An injection valve and its gear motor must hang together under a steel deck. Datum: the valve's axis, in the plane of this part's front face. The valve's mounting face lies 3 mm ahead of it, on steel sleeves round the screws, set in a plastic wall; "back" is away from the valve.

- Deck: underside 74.5 mm up, with holes for M3 screws from above, 15 to either side, 13 and 34 back.
- Valve: two M4 screws from behind, 15.5 above and below the axis. A round 16 mm neck stands 9 mm back and should centre it. The last 5 mm of the neck take a spanner.
- Motor: axis 48 up, shaft 25 long with its end 22 back, M3 threads 10.5 to either side, spigot 10.8. It slides 4.5 down and 1 up for the belt.
- Belt: 34 back, on pulleys 33 mm across, 50 N in each span, up to 1.6 N m. Shield it on the left, seen from the valve.

The pulleys must stay parallel. 800 a year.

The belt always pulls valve and motor together with 100 N, so tilt matters more than strength. At equal thickness steel tilts a third as much as aluminium. I take 3.42 mm S235, cut by laser, bent and zinc plated.

The piece is an upside-down U, 46 mm wide. Its top lies under the deck and has four M3 threads. The front leg carries the valve, the back leg the motor, with its face 47 mm back as the shaft requires. The front leg bends most, as the belt acts about 32 mm behind its middle: 100 x 32 / ((46 − 4.5) x 3.42² / 6) = 40 MPa at the upper screw hole.

A 16.3 mm hole fits the valve's neck, and the spanner flats lie clear behind the 3.42 mm sheet. The heads of the M4 cap screws, 12 mm from the axis and up to 7.4 mm back, stop an ordinary spanner, so the neck is turned before the valve is screwed on. Slots with 5.5 mm of run take the motor.

A wing bent back from the front leg's left edge shields the belt and clears the pulleys by 10 mm. It is joined to the leg only up to 58 mm, to keep out of the top's bend. The tightened belt reaches 49 + 16.3 = 65 mm, so a wing that ended there would leave the top 7 mm bare. Behind its bend the wing therefore rises to 70 mm. The deep U calls for a gooseneck punch on the brake.

CAD program (OpenSCAD, mm):

```openscad
// Valve bracket. Seen from the valve, x runs right and y up; z runs toward the valve.
// z = 0 is the valve's mounting face, 3 mm ahead of the brief's datum.

$fn = 96;
eps = 0.01;

DECK = 351;
SHEET = 1.52;
MOTOR_HOLES = [-10.5, 10.5];
MOTOR_HOLE_D = 3.4;
MOTOR_BOSS_D = 12;
SLACKEN = 4.5;  // the motor slides in to pass the belt over a flange,
TIGHTEN = 1;    // and out to tension it
VALVE_AT = [151, 47, 275];
VALVE_SCREWS = [[0, -15.5], [0, 15.5]];
POCKET_WALL = 3;
BRACKET_BACK = -50;
BRACKET_T = 3.42;
BRACKET_HOLES = [for (x = [-15, 15], z = [-16, -37]) [x, z]];
VALVE_BELT = 48;
PRESSURE_NUT_R = 8;

top = DECK - SHEET - VALVE_AT[2];

module bore(d, z0, z1, at = [[0, 0]]) {
    for (p = at)
        translate([p[0], p[1], z0])
            cylinder(d = d, h = z1 - z0);
}

function left(a, b) = [a[1] - b[1], b[0] - a[0]] / norm(b - a);

// One face of the sheet, with bends of radius r: 2 * t outside, t inside.
function face(path, t, r) =
    let (n = len(path) - 1,
         l = [for (i = [0:n - 1]) left(path[i], path[i + 1])])
    concat(
        [path[0] + (2 * t - r) * l[0]],
        [for (k = [1:n - 1], i = [0:$fn / 4])
            let (a = i * 360 / $fn)
            path[k] + 2 * t * (l[k - 1] + l[k]) - r * (cos(a) * l[k - 1] + sin(a) * l[k])],
        [path[n] + (2 * t - r) * l[n - 1]]
    );

// Section of a sheet with square left-hand bends of inner radius t; the metal lies left of the path.
module folded(path, t) {
    outer = face(path, t, 2 * t);
    inner = face(path, t, t);
    polygon(concat(outer, [for (i = [len(inner) - 1:-1:0]) inner[i]]));
}

module motor_slot(d, x) {
    hull()
        for (y = [VALVE_BELT - SLACKEN, VALVE_BELT + TIGHTEN])
            translate([x, y])
                circle(d = d);
}

module motor_seat(z0, z1) {
    translate([0, 0, z0])
        linear_extrude(z1 - z0) {
            motor_slot(MOTOR_BOSS_D, 0);
            for (x = MOTOR_HOLES)
                motor_slot(MOTOR_HOLE_D, x);
        }
}

difference() {
    union() {
        translate([-23, 0, 0])
            rotate([90, 0, 90])
                linear_extrude(46)
                    folded([
                        [VALVE_BELT - 15, BRACKET_BACK],
                        [top, BRACKET_BACK],
                        [top, -POCKET_WALL],
                        [-22, -POCKET_WALL]
                    ], BRACKET_T);

        // wing that shields the belt on the left
        translate([0, 58, 0])
            rotate([90, 0, 0])
                linear_extrude(80)
                    folded([
                        [-20, -POCKET_WALL],
                        [-30, -POCKET_WALL],
                        [-30, BRACKET_BACK + 6]
                    ], BRACKET_T);

        // behind its bend the wing rises past the tightened belt, free of the leg and the top's bend
        translate([-30, 50, BRACKET_BACK + 6])
            cube([BRACKET_T, 20, 34]);
    }

    bore(2 * PRESSURE_NUT_R + 0.3, -10, 0);  // centres the valve
    bore(4.5, -10, 0, VALVE_SCREWS);
    motor_seat(BRACKET_BACK - eps, -40);
    rotate([90, 0, 0])
        bore(3, -top - eps, BRACKET_T - top + eps, BRACKET_HOLES);
}
```
